The end walls of a cargo case are plastic panels, 2.5 mm thick, whose upper edges are too soft to seal against the lid. This part stiffens one such edge and keeps rain out behind the seal.

Datum: middle of the panel's upper edge, on its inner face; y along the edge, z up.

- Corner posts occupy the inner face beyond y = ±137.5.
- The panel has 4.1 mm holes at y = ±100, z = -10, and one at y = 0, z = -15 for a 3 mm stay cord, which pulls with about 20 N when the lid is open, mostly along the edge towards the lid's hinge, and also upward and inward.
- A sponge strip, 4 mm high, stands on the panel's edge and needs a face to stick to.
- The closed lid's edge comes down to z = 3; its skirt passes 1 mm outside the panel's inner face.
- Make 60 a year.

A flat strip behind the panel does all of this, so I cut it by laser from 6061 sheet, 1.5 mm thick, and leave it unbent.

It is 274 mm long and fills the space between the posts with 0.5 mm to spare at each end, a gap that sealant can close. It stands 8 mm above the panel. The sponge strip sticks to that face, and with the lid shut the metal still rises 5 mm past the lid's edge. Rain that gets past the sponge meets a wall before it reaches the goods. The strip lies on the panel's inner face, so the lid's skirt passes it with 1 mm of room.

Below the edge it reaches down 22 mm. That takes in the two rivets and the cord's hole, so the cord bears on metal as well as on plastic. The corners are rounded by 2 mm for the hands that load the case. That alone is not enough: left square by the laser, the long upper edge and the cord's hole can cut a hand and chafe the cord. So the hole and the whole outline are rounded by 0.5 mm on both faces before the strip is riveted in, and the rivets' holes are deburred.

The model, in build123d:

```python
"""End rim, drawn flat: x runs along the edge and y up, with the panel's upper edge at y = 353; the face at z = 1.5 lies on the panel."""

from functools import cache
from build123d import *

RIVET_HOLE = 4.1
CASE_X = 250
CASE_Y = 195
CASE_CHAMFER = 35
CASE_SHEET = 1.5
RIM_Z0 = 331
RIM_TOP = 361
RIM_RIVET_Z = 343
RIM_RIVET_Y = 100
PANEL_T = 2.5
POST_FLANGE = 22
POST_BOND = 0.5
STAY_HOLE = 4.1
STAY_Z = 338
EDGE_ROUND = 0.5  # for hands and the cord, on both faces
DOWN = (Align.CENTER, Align.CENTER, Align.MAX)
MIDDLE = ((0, 0),)


def pair(x, y=0):
    return [(x, y), (-x, y)]


def level(z):
    return Plane.XY.offset(z)


def holes(d, depth, on, spots=MIDDLE):
    """Holes that go into the face on."""
    with Locations(on), Locations(*spots):
        Cylinder(d / 2, depth, align=DOWN, mode=Mode.SUBTRACT)


def outline(points, on=Plane.XY, radius=0):
    with BuildSketch(on) as sketch:
        with BuildLine():
            Polyline(*points, close=True)
        make_face()
        if radius:
            fillet(sketch.vertices(), radius)
    return sketch.sketch


TUB_X, TUB_Y, TUB_CHAMFER = CASE_X - PANEL_T, CASE_Y - PANEL_T, CASE_CHAMFER - 1.5
POST_X, POST_Y, POST_CHAMFER = TUB_X - POST_BOND, TUB_Y - POST_BOND, TUB_CHAMFER - 2 * POST_BOND
RIM_X, RIM_Y = (half - POST_CHAMFER - POST_FLANGE - 0.5 for half in (POST_X, POST_Y))  # the rims run from post to post
END_RIM_RIVETS = pair(RIM_RIVET_Y, RIM_RIVET_Z)


def rim_strip(half, rivets):
    with BuildPart() as part:
        extrude(outline([(-half, RIM_Z0), (half, RIM_Z0), (half, RIM_TOP), (-half, RIM_TOP)], radius=2), CASE_SHEET)
        holes(RIVET_HOLE, CASE_SHEET, level(CASE_SHEET), rivets)
    return part.part


@cache
def make_end_rim():
    with BuildPart() as part:
        add(rim_strip(RIM_Y, END_RIM_RIVETS))
        holes(STAY_HOLE, CASE_SHEET, level(CASE_SHEET), [(0, STAY_Z)])
        # the cord's hole and the long edges, from which the rounding runs on round the corners
        fillet([e for e in part.edges().filter_by(Plane.XY) if abs(e.center().X) < STAY_HOLE], EDGE_ROUND)
    return part.part


result = make_end_rim()
```
